Close the left side of a router's head. Datum: the head plate's rear face, mid-width, at beam height; x to the right, v forward, h up.

- Roof and back, a separate sheet ending at x = -72.9. It is welded corner to corner to the panel, whose outer face lies at x = -74.5. Its outline (v, h): (-162, 105), (-162, 159), (-102, 159), (-54, 276), (44, 276).
- Head plate: side face at x = -72.5, M5 thread at v = 12.5, h = 114.
- Removable front plate: rear face at v = 61.5, h = 207 to 252. Its M4 screws are at x = -62, h = 217 and 239, and nobody can hold a nut behind them.
- Spindle hood: slides vertically, sides at x = ±70, from v = 53 forward. Its top moves between h = 176 and 76. No edge may shear a finger against it.
- A motor conduit enters at v = -14, h = 200 through a 20 mm grommet hole.
- A 12 mm probe socket must be reachable from outside.
- The X axis's cable chain runs out to the left under the panel, from v = -156 to -100, with its top at h = 104.
- 300 a year.

Most of the outline follows the roof sheet. The open questions are the lower front edge and the fixing of the front plate. The panel is 1.5 mm DC01, laser cut, with one bend.

The lower edge runs at h = 105 and drops in front to a cheek that ends at h = 68. The hood's top never goes below 76, so it always stays at least 8 mm above the cheek's end and the two edges never cross. The hood slides 3 mm inside the panel.

At the front, a 20 mm flange turns inward from h = 207 to 249. Two 5.4 mm holes in it take M4 clinch nuts, so the front plate comes off with a key alone.

The inner face leaves 0.5 mm to the head plate for the coating, and one M5 screw draws it in. A 20 mm hole takes the conduit's grommet. A 12.2 mm hole for the probe socket lies further back, at v = -73, h = 166.

The part in FreeCAD (millimetres):

```python
"""Left head side."""

import math
import FreeCAD as App
import Part
from FreeCAD import Vector

X, Y, Z = Vector(1, 0, 0), Vector(0, 1, 0), Vector(0, 0, 1)
BOTH = (-1, 1)
CLEAR = {3: 3.4, 4: 4.5, 5: 5.5, 6: 6.6, 8: 9}
CLINCH = {4: (5.4, 7.9), 5: (6.4, 8.7)}  # self-clinching nuts: shank and body
THIN = 1.5
SEAM_GAP = 0.1  # each side of a welded corner
COVER_GAP = 0.5  # each side, between a coated cover and the plate that it goes over; its screws draw the sheet in
SMALL_HOLE = 12.2
GROMMET_HOLE = 20


class CARRIAGE:
    width = 145
    t = 25


class HEAD_COVER:
    half = CARRIAGE.width / 2 + COVER_GAP + THIN
    rear = -162
    foot = 104
    box = 159
    knee = -102
    ridge = -54
    top = 276
    brow = 46
    front = 63
    eave = 253
    screws = ((-1, 114), (1, 114), (1, 140))
    grommet = (-14, 200)
    socket = (-73, 166)


class HOOD:
    top = 176


FINGER_GAP = 31  # over the raised hood: the 25 of ISO 13854, and the overrun into the stop


class HEAD_FRONT:
    foot = HOOD.top + FINGER_GAP
    flange = 20
    screws = (124, 22)
    screw_h = 228


class HEAD_CHEEK:  # the head's sides reach below the lowered hood's top, so their edges never cross
    root = 28
    tip = 44
    foot = 68


side = -1
c = HEAD_COVER
low, front = c.foot + 1, c.front - THIN  # clear of the X chain; behind the front plate
outer = side * c.half
inner = outer + THIN
bend = 2 * THIN  # outside radius
back = THIN + SEAM_GAP  # room for the sheet that is welded on at the corner


def slope_y(z):
    """The side's edge behind the sloping sheet, at a height."""
    run, rise = c.ridge - c.knee, c.top - c.box
    return c.knee + (z - c.box) * run / rise + back * math.hypot(run, rise) / rise


def brow_y(z):
    """The side's edge between the top and the eave, at a height."""
    return c.brow - 2 + (c.top - z) * (front - c.brow + 2) / (c.top - c.eave + 1)


def drilled(point, normal, d):
    return Part.makeCylinder(d / 2, THIN, point, -normal)


# The flat side
box, top = c.box - back, c.top - back
edge = front - bend
eave = c.eave - 1 + (front - edge) * (c.top - c.eave + 1) / (front - c.brow + 2)
line = [(c.rear + back, low), (c.rear + back, box), (slope_y(box), box), (slope_y(top), top), (brow_y(top), top), (edge, eave),
        (edge, HEAD_CHEEK.foot), (HEAD_CHEEK.tip, HEAD_CHEEK.foot), (HEAD_CHEEK.root, low)]
points = [Vector(outer, y, z) for y, z in line]
panel = Part.Face(Part.makePolygon(points + points[:1])).extrude(X * THIN)

# The front flange, with its bend
foot = HEAD_FRONT.foot
centre = Vector(outer + bend, edge, foot)
tip = outer + HEAD_FRONT.flange
diagonal = Vector(-1, 1, 0) * math.sqrt(0.5)
a, b = Vector(outer, edge, foot), Vector(centre.x, front, foot)
p, q = Vector(tip, front, foot), Vector(tip, front - THIN, foot)
d, e = Vector(centre.x, front - THIN, foot), Vector(inner, edge, foot)
profile = Part.Wire([
    Part.Arc(a, centre + diagonal * bend, b).toShape(),
    Part.LineSegment(b, p).toShape(),
    Part.LineSegment(p, q).toShape(),
    Part.LineSegment(q, d).toShape(),
    Part.Arc(d, centre + diagonal * (bend - THIN), e).toShape(),
    Part.LineSegment(e, a).toShape(),
])
flange = Part.Face(profile).extrude(Z * (c.eave - 4 - foot))
panel = panel.fuse(flange).removeSplitter()

# Holes
width, height = HEAD_FRONT.screws
holes = [drilled(Vector(side * width / 2, front, HEAD_FRONT.screw_h + j * height / 2), Y, CLINCH[4][0]) for j in BOTH]
holes += [drilled(Vector(outer, CARRIAGE.t / 2, h), X * side, CLEAR[5]) for s, h in c.screws if s == side]
holes.append(drilled(Vector(outer, *c.grommet), X * side, GROMMET_HOLE))
holes.append(drilled(Vector(outer, *c.socket), X * side, SMALL_HOLE))

result = panel.cut(holes)
Part.show(result)
```
